A window robot carries 50 ml of water with a little cleaner. We need the tank's body, 100,000 a year. Heights are from the glass, x and y from the robot's centre, in mm.

- Floor piece: closes the body at z 41. Outline (42, 7.5), (102.5, 7.5), (106, 28), (82, 46), (52, 46), (42, 27), corners rounded by 4. It carries a waterproof breather, which lets air in as the water goes, and a ring of felt, which feeds the wick in any heading.
- Shell: 2 thick, its top at z 86.3, arcs of 320 along and 85 across. A grip hollow dips into it, to z 62 at (60, 39), and falls on outward, to z 58 at (60, 46). A shallow channel along its middle is 1.5 deep at x 42 and runs out near x 60. The tank shows through an opening of 56.5 x 21 at (72.3, 22.8), flush with the shell. A soft seal round the tank's neck, in a rebate under the opening, keeps spilt water out of the robot.
- Filler plug: soft stopper, 22.7 x 11.7 when free, at (61, 22.8).
- Atomiser: its axis starts at (75, 0), z 48, and points 53° from +x toward +y. The disc's back is 46.3 along it, tilted 20° toward the glass. Its soft holder has a 10.2 bore.
- Wick: 8 mm fibre rod on that axis.

The robot works in any heading, and nothing may leak.

The room under the shell is irregular, so the tank follows it: its top runs 0.3 mm under the shell, dips round the grip hollow, and rises through the opening with 0.2 mm of play a side. This uses the height for water.

It is ABS, moulded with 1.5 mm walls and 1 degree of draft on its sides, half of that on the neck. The underside is fully open for the core, and its rim gives a flat edge for welding on the floor piece.

The spout points 53 degrees from the x axis, so a slide along its own axis forms it. It is 11 mm outside, which stretches the holder's 10.2 mm bore and seals it. The 7.6 mm bore grips the 8 mm wick. The spout's end is cut at the disc's 20 degrees, 1 mm behind it, so the holder seats fully only with the tilt facing the right way.

The filler hole is 22 x 11 mm, a tight fit for the stopper. The room inside is about 1,800 mm² by 27.6 mm of mean height, so 50 ml to the brim. Felt, wick and floor piece take about 1 ml of that, and with the robot lying level another 1 ml of air stays above the filler hole's lower edge. So the tank holds about 48 ml, and misses the 50. Its wall at x 42 must move out to x 39, where there is room, and the floor piece's edge and the felt with it: that adds about 80 mm² by 33 mm, or 2.6 ml. Capacity is to be checked by filling.

The model, in build123d:

```python
"""Tank."""

import math
from functools import cache
from build123d import *

WHEEL_X = 75  # where the atomiser's axis starts, from the robot's centre
DRAFT = 1  # degrees
SHELL_WALL = 2
ROOF_Z, ROOF_LONG_R, ROOF_CROSS_R = 86.3, 320, 85
SCOOP = [(0, 38.3, 66.4, 0.82), (20, 38.3, 65.9, 0.8), (40, 38.4, 64.4, 0.73), (60, 39, 62.1, 0.61), (80, 41.2, 59.1, 0.46), (100, 51, 55.6, 0.3)]  # x, y and z of the valley, fall of the floor
SCOOP_LEAN = 0.33
SCOOP_VALLEY = 6
CHANNEL = [(0, 10.5, 1.7), (12.5, 10.4, 1.7), (25, 10, 1.7), (37.5, 9.2, 1.6), (50, 7.6, 1.3), (62.5, 3, -0.6)]  # x, half the floor's width, depth
CHANNEL_FLANK = 0.27
TANK_TOP, TANK_TOP_LONG, TANK_TOP_WIDE = (72.3, 22.8), 56.5, 21
NOZZLE_ANGLE = 53
NOZZLE_Z = 48
WALL = 1.5
CASE_TOP = 39.5  # underside of the floor piece
TANK_PLAN = [(42, 7.5), (102.5, 7.5), (106, 28), (82, 46), (52, 46), (42, 27)]
TANK_Z, TANK_ROUND, TANK_GAP = CASE_TOP + WALL, 4, 0.3
FILLER, FILLER_LONG, FILLER_WIDE = (61, 22.8), 22, 11
SPOUT_D, SPOUT_BORE, SPOUT_LIP = 11, 7.6, 1  # the spout ends on a slant, a lip's thickness behind the disc
RING_D = 18.2
RING_END = 51.5
DISC_AT = 46.3
DISC_TILT = 20
WICK_LONG = 25
NOZZLE = Pos(WHEEL_X, 0, NOZZLE_Z) * Rot(0, 0, NOZZLE_ANGLE)  # x runs out of the nozzle
ALONG_X = Rot(0, 90, 0)
SPRAY = NOZZLE * ALONG_X * Rot(0, 0, -90)  # z runs out of the nozzle, y toward the glass
DISC = Pos(0, 0, DISC_AT) * Rot(-DISC_TILT, 0, 0)  # the atomiser disc's back, within SPRAY


def lean(high, draft=DRAFT):
    return abs(high) * math.tan(math.radians(draft))


def mirrored(rows):
    """Rows given from the middle outward, continued to the other side."""
    return [(-x, *rest) for x, *rest in rows[:0:-1]] + rows


def turned(outline):
    """An outline of (radius, z), revolved."""
    with BuildPart() as body:
        with BuildSketch(Plane.XZ):
            with BuildLine():
                Polyline(*outline, close=True)
            make_face()
        revolve(axis=Axis.Z)
    return body.part


def peg(d, z0, z1, draft=DRAFT):
    """A round post, d across at z0, that widens toward z1; with a negative draft, the pin that cores a hole."""
    return turned([(0, z0), (d / 2, z0), (d / 2 + lean(z1 - z0, draft), z1), (0, z1)])


def slab(long, wide, z0, z1, draft=DRAFT, corner=0.0):
    """A block, long x wide at z0, that widens toward z1."""
    with BuildPart() as body:
        for z, grow in ((z0, 0), (z1, lean(z1 - z0, draft))):
            with BuildSketch(Plane.XY.offset(z)):
                if corner == min(long, wide) / 2:
                    SlotOverall(max(long, wide) + 2 * grow, min(long, wide) + 2 * grow, rotation=90 * (wide > long))
                elif corner:
                    RectangleRounded(long + 2 * grow, wide + 2 * grow, corner + grow)
                else:
                    Rectangle(long + 2 * grow, wide + 2 * grow)
        loft(ruled=True)
    return body.part


def oblong(long, wide, z0, z1, draft=DRAFT):
    return slab(long, wide, z0, z1, draft, min(long, wide) / 2)


def rod(d, x0, x1):
    """A cylinder along the x axis."""
    return Solid.make_cylinder(d / 2, x1 - x0, Plane.YZ.offset(x0))


def rounded_plan(corners, radius, inset=0.0):
    with BuildSketch() as plan:
        with BuildLine():
            FilletPolyline(*corners, radius=radius, close=True)
        make_face()
        if inset:
            offset(amount=-inset)
    return plan.sketch


def roof_z(x, y=0):
    """Height of the roof over a point."""
    ridge = ROOF_LONG_R - ROOF_CROSS_R + math.sqrt(ROOF_CROSS_R**2 - y * y)
    return ROOF_Z - ROOF_LONG_R + math.sqrt(ridge**2 - x * x)


@cache
def under_roof(inset):
    """All that lies deeper than inset under the roof: an arc across, swung along."""
    swing = Axis((0, 0, ROOF_Z - ROOF_LONG_R), (0, 1, 0))
    with BuildPart() as roof:
        with BuildSketch(Plane.YZ):
            with BuildLine():
                arc = CenterArc((0, ROOF_Z - ROOF_CROSS_R), ROOF_CROSS_R - inset, 0, 180)
                Line(arc @ 1, arc @ 0)
            make_face()
        revolve(axis=swing, revolution_arc=80)
    return roof.part.rotate(swing, -40)


def valley(points, radius, inset, closing):
    """A face over a rounded valley through three points (left, bottom, right), sunk by inset."""
    a, b, c = map(Vector, points)
    u, v = (a - b).normalized(), (c - b).normalized()
    sunk = (u + v).normalized() * (-inset / math.sin(math.radians(u.get_angle(v) / 2)))
    with BuildSketch() as section:
        with BuildLine():
            FilletPolyline(a + sunk, b + sunk, c + sunk, radius=radius + inset)
            Polyline(c + sunk, closing, a + sunk)
        make_face()
    return section.sketch


def scoop(inset):
    with BuildPart() as cutter:
        for x, y, z, fall in mirrored(SCOOP):
            with BuildSketch(Plane.YZ.offset(x)):
                add(valley([(y - 30 * SCOOP_LEAN, z + 30), (y, z), (y + 35, z - 35 * fall)], SCOOP_VALLEY, inset, (y + 35, z + 30)))
        loft()
    return cutter.part


def channel(inset):
    with BuildPart() as cutter:
        for x, half, depth in mirrored(CHANNEL):
            z = roof_z(x) - depth - inset
            edge = z - half**2 / (2 * ROOF_CROSS_R)
            with BuildSketch(Plane.YZ.offset(x)):
                with BuildLine():
                    floor = ThreePointArc((-half, edge), (0, z), (half, edge))
                    Polyline(floor @ 1, (half + 15, edge + 15 * CHANNEL_FLANK), (-half - 15, edge + 15 * CHANNEL_FLANK), floor @ 0)
                make_face()
        loft()
    return cutter.part


def tank_neck(grow):
    """The part of the tank that stands in the shell's opening, larger by grow a side."""
    return Pos(*TANK_TOP) * oblong(TANK_TOP_LONG - 0.4 + 2 * grow, TANK_TOP_WIDE - 0.4 + 2 * grow, 84, 56, 0.5)


def tank_prism(inset, z0, z1):
    with BuildPart() as prism:
        for z in (z0, z1):
            with BuildSketch(Plane.XY.offset(z)):
                add(rounded_plan(TANK_PLAN, TANK_ROUND, inset + math.tan(math.radians(DRAFT)) * (z - TANK_Z)))
        loft(ruled=True)
    return prism.part


@cache
def tank_body(inset):
    """The tank as one solid, which follows the shell from inside and fills its opening; with an inset, its room."""
    depth = SHELL_WALL + TANK_GAP + inset
    with BuildPart() as body:
        add(tank_prism(inset, TANK_Z - inset, ROOF_Z))
        add(under_roof(depth), mode=Mode.INTERSECT)
        add([scoop(depth + 0.3), channel(depth + 0.1)], mode=Mode.SUBTRACT)
        add(tank_neck(-inset) & under_roof(inset))
    return body.part


def filler(grow, low=60, high=90):
    return Pos(*FILLER) * oblong(FILLER_LONG + 2 * grow, FILLER_WIDE + 2 * grow, low, high, 0)


def behind_disc(gap):
    """Within SPRAY, all that lies more than gap behind the atomiser disc."""
    return DISC * peg(2 * RING_D, -gap, -2 * WICK_LONG, 0)


with BuildPart() as tank:
    add(tank_body(0))
    with Locations(SPRAY):
        add(peg(SPOUT_D, 39.8, RING_END, 0) & behind_disc(SPOUT_LIP))
    add(tank_body(WALL), mode=Mode.SUBTRACT)
    with Locations(NOZZLE):
        add(rod(SPOUT_BORE, 37, RING_END), mode=Mode.SUBTRACT)
    add(filler(0), mode=Mode.SUBTRACT)

result = tank.part
```
